- Carries a toy quadcopter's propeller at its top and is driven by a gear wheel at its foot: up to 6.8 mN m, 5,600 rpm and 0.45 N of lift.
- Datum: its own axis, z up from the body's seam. Sizes in mm.
- Bearings: two plain bushes of 2.0 bore, z −6.7 to −4.7 and z 9 to 11. The shaft goes in from above and needs about 0.3 of end float.
- Wheel: bore 1.54, pressed on from below, hub z −11.1 to −7.3. On top of it lies a washer, 1.7 × 4 × 0.3, that must turn with the shaft and bear on the lower bush.
- Propeller: hub foot at z 13.1; hexagonal socket, 2.6 across flats, up to a 1.2 floor at z 23.5; held by an M1.6 × 5 screw.
- A cover above the upper bush has a 5.2 hole.
- Garden damp. 400,000 a year.

Several diameters on one thin pin, 400,000 times a year, suit a sliding-head lathe: from 4.5 bar it turns and knurls the pin, mills the hexagon, and drills and taps the end. About three quarters of the bar goes to chips. Cold heading would waste less, but 1.96 wire would have to gather 30 of its length, 15 diameters, into the collar and the hexagon, where two blows manage about 4.5 diameters. Wire as thick as the hexagon would have to lose two thirds of its section at the foot, too much for stainless steel. Stainless steel stands the damp without plating, which would upset the running fit.

From below, the end is 1.6 across and knurled for the wheel. The torque there gives only 16 × 6.8 / (π × 1.6³) = 8.5 MPa of shear. At z −7.0 a shoulder steps out to 1.96, and the washer is clamped against it. That leaves the washer 0.3 below the lower bush, which is the end float.

The 1.96 length is ground and runs in both bushes with 0.04 clearance. Above them a collar, 4.2 across and 2.1 high, rests on the upper bush when the rotor stands still and gives the propeller a flat seat. The hexagon takes the torque, so the screw only has to hold the propeller down. The screw reaches 3.8 into a thread 4.6 deep.

The part in CadQuery (millimetres):

```python
"""Rotor shaft."""

import math
import cadquery as cq

GEAR_HUB = (-11.1, -7.3)
TUBE_TOP = 10.8
BUSH_PROUD = 0.2
WASHER = (1.7, 4, 0.3)  # ISO 7089 M1.6
SHAFT_D, KNURL_D, COLLAR_D, FLATS = 1.96, 1.6, 4.2, 2.6
SHAFT_FOOT, SHOULDER_Z, SHAFT_TOP = -11.3, GEAR_HUB[1] + WASHER[2], 23.5
COLLAR_Z = TUBE_TOP + BUSH_PROUD
PROP_SCREW_D = 1.6
TAP_DRILL = 1.25
TAP_L = 4.6
DRILL_L = 5.6
HUB_Z = 13.1


def make_rotor_shaft():
    hub = (
        cq.Workplane("XY", origin=(0, 0, HUB_Z))
        .polygon(6, FLATS / math.cos(math.radians(30)))
        .extrude(SHAFT_TOP - HUB_Z)
    )
    return (
        cq.Workplane("XY", origin=(0, 0, SHAFT_FOOT))
        .circle(KNURL_D / 2).extrude(SHOULDER_Z - SHAFT_FOOT)  # knurled for the gear; the knurl is drawn smooth
        .faces("<Z").edges().chamfer(0.2)
        .faces(">Z").workplane().circle(SHAFT_D / 2).extrude(COLLAR_Z - SHOULDER_Z)
        .faces(">Z").workplane().circle(COLLAR_D / 2).extrude(HUB_Z - COLLAR_Z)
        .union(hub)
        .faces(">Z").workplane().cboreHole(TAP_DRILL, PROP_SCREW_D, TAP_L, DRILL_L)
    )


result = make_rotor_shaft()
```
